The top of a pump's exhaust check valve, to which the customer's exhaust line is clamped. It screws onto the valve's lower half and unscrews for cleaning.

Datum: valve axis, z = 0 on the lower half's shoulder, which is 68 mm across.
- The lower half has a 61.9 mm spigot up to z = 8.5, with an O-ring of 59 x 2 mm at z = 5, then an M60 x 1.5 thread from z = 13 to its top at z = 23.
- A stop plate, 5 mm thick and 58 mm across, must be clamped on that top. A ball strikes it from below with about 600 N.
- Outlet: a KF40 face at z = 59 (55 mm outside, 3 mm rim, 15° back, recess 41.2 x 2.5 mm), with room for its clamp.
- The valve passes a 73 mm hole in a guard.
- Corrosive gas with powder, 150 °C, 0.35 bar.
- Quantity: 1,000 a year.

Everything here is round except the spanner's grip, so it is turned from 316L bar, and two flats are milled.

Inside, a 62 mm bore closes on the O-ring, followed by the M60 x 1.5 thread and a shelf at z = 28. The shelf presses the stop plate onto the lower half. The rim ends at z = 0.3, so the two shoulders never meet and the thread's pull always goes into the plate. The ball's blow passes through the plate into the shelf.

Above the shelf a 52 mm room narrows in a cone to a 38 mm bore, without a flat ledge for powder. Outside, the 68 mm body passes the guard's hole with 2.5 mm to spare all round. It tapers to a 44.5 mm neck from z = 45, which gives the clamp its room.

The flats are 65 mm across. They leave 2.2 mm over the thread's undercut and 2 mm at their lower end, the thinnest place.

CAD program (OpenSCAD, mm):

```openscad
// Outlet flange. Here z = 0 is the valve's lower end, 51 mm below the lower half's shoulder.

$fn = 96;

OUTLET_Z = 310;
THREAD_RELIEF = [2.3, 3];
UNDERCUT = [0.6, 2];
// KF40
KF40_D = 55;
KF40_RIM = 3;
KF40_RECESS = [41.2, 2.5];
KF40_NECK = 44.5;
KF40_TAPER = 15;
PIPE_D = 40;
VALVE_Z = 200;
VALVE_D = 68;
VALVE_ROOM = 52;
VALVE_FLATS = 65;
OUTLET_FLATS_Z = [62, 78];
VALVE_JOINT_Z = 51;
VALVE_THREAD_Z = [61, 74];
VALVE_SPIGOT_D = 62;
VALVE_THREAD = 60;
SPIDER_T = 5;
VALVE_CONE_Z = [82, 96];
SIDES = [-1, 1];

function unit(v) = v / norm(v);
function xy(p) = [p.x, p.y];

// The arc of radius r that rounds corner p between its neighbours a and b.
function arc(a, p, b, r) =
    let (
        u = unit(a - p),
        v = unit(b - p),
        half = acos(u * v) / 2,
        centre = p + unit(u + v) * r / sin(half),
        start = p + u * r / tan(half) - centre,
        end = p + v * r / tan(half) - centre,
        sweep = sign(cross(start, end)) * (180 - 2 * half),
        n = ceil($fn * abs(sweep) / 360)
    )
    [for (i = [0:n])
        let (t = sweep * i / n)
        centre + [start.x * cos(t) - start.y * sin(t), start.x * sin(t) + start.y * cos(t)]];

// An outline through corners [u, v], or [u, v, radius] for rounded ones.
function outline(corners) =
    let (n = len(corners))
    [for (i = [0:n - 1])
        let (p = corners[i])
        each len(p) == 3
            ? arc(xy(corners[(i + n - 1) % n]), xy(p), xy(corners[(i + 1) % n]), p[2])
            : [p]];

// Revolves corners [r, z] about z.
module turn(profile) {
    rotate_extrude() polygon(outline(profile));
}

SHELF_Z = VALVE_THREAD_Z[1] + SPIDER_T;
OUTLET_FACE_Z = OUTLET_Z - VALVE_Z;
OUTLET_RIM_Z = VALVE_JOINT_Z + 0.3;
OUTLET_BORE = PIPE_D - 2;
RELIEF_D = VALVE_THREAD + UNDERCUT[0];

KF40_BACK = [
    [KF40_D / 2, 0],
    [KF40_D / 2, KF40_RIM],
    [KF40_NECK / 2, KF40_RIM + (KF40_D - KF40_NECK) / 2 * tan(KF40_TAPER)]
];
KF40_SEAT = [
    [KF40_RECESS[0] / 2, 0],
    [KF40_RECESS[0] / 2, KF40_RECESS[1]],
    [OUTLET_BORE / 2, KF40_RECESS[1]]
];
OUTLET_NECK = [
    for (p = KF40_BACK) [p.x, OUTLET_FACE_Z - p.y],
    [KF40_NECK / 2, VALVE_CONE_Z[1], 2],
    [VALVE_D / 2, VALVE_CONE_Z[0], 5],
    [VALVE_D / 2, OUTLET_RIM_Z]
];
OUTLET_RECESS = [for (i = [2:-1:0]) [KF40_SEAT[i].x, OUTLET_FACE_Z - KF40_SEAT[i].y]];
OUTLET_ROOM = [
    [VALVE_SPIGOT_D / 2 + 0.5, OUTLET_RIM_Z],
    [VALVE_SPIGOT_D / 2, VALVE_JOINT_Z + 1.5],
    [VALVE_SPIGOT_D / 2, VALVE_THREAD_Z[0] + 0.5],
    [VALVE_THREAD / 2, VALVE_THREAD_Z[0] + 1.5],
    // thread relief
    [VALVE_THREAD / 2, SHELF_Z - THREAD_RELIEF[1]],
    [RELIEF_D / 2, SHELF_Z - THREAD_RELIEF[1]],
    [RELIEF_D / 2, SHELF_Z],
    [VALVE_ROOM / 2, SHELF_Z],
    [VALVE_ROOM / 2, VALVE_CONE_Z[0] + 2],
    [OUTLET_BORE / 2, VALVE_CONE_Z[1] - 2]
];

// Cutters for the two spanner flats.
module valve_flats(span) {
    for (side = SIDES)
        translate([side * (VALVE_FLATS + VALVE_D) / 2, 0, (span[0] + span[1]) / 2])
            cube([VALVE_D, VALVE_D, span[1] - span[0]], center = true);
}

difference() {
    turn(concat(OUTLET_NECK, OUTLET_ROOM, OUTLET_RECESS));
    valve_flats(OUTLET_FLATS_Z);
}
```
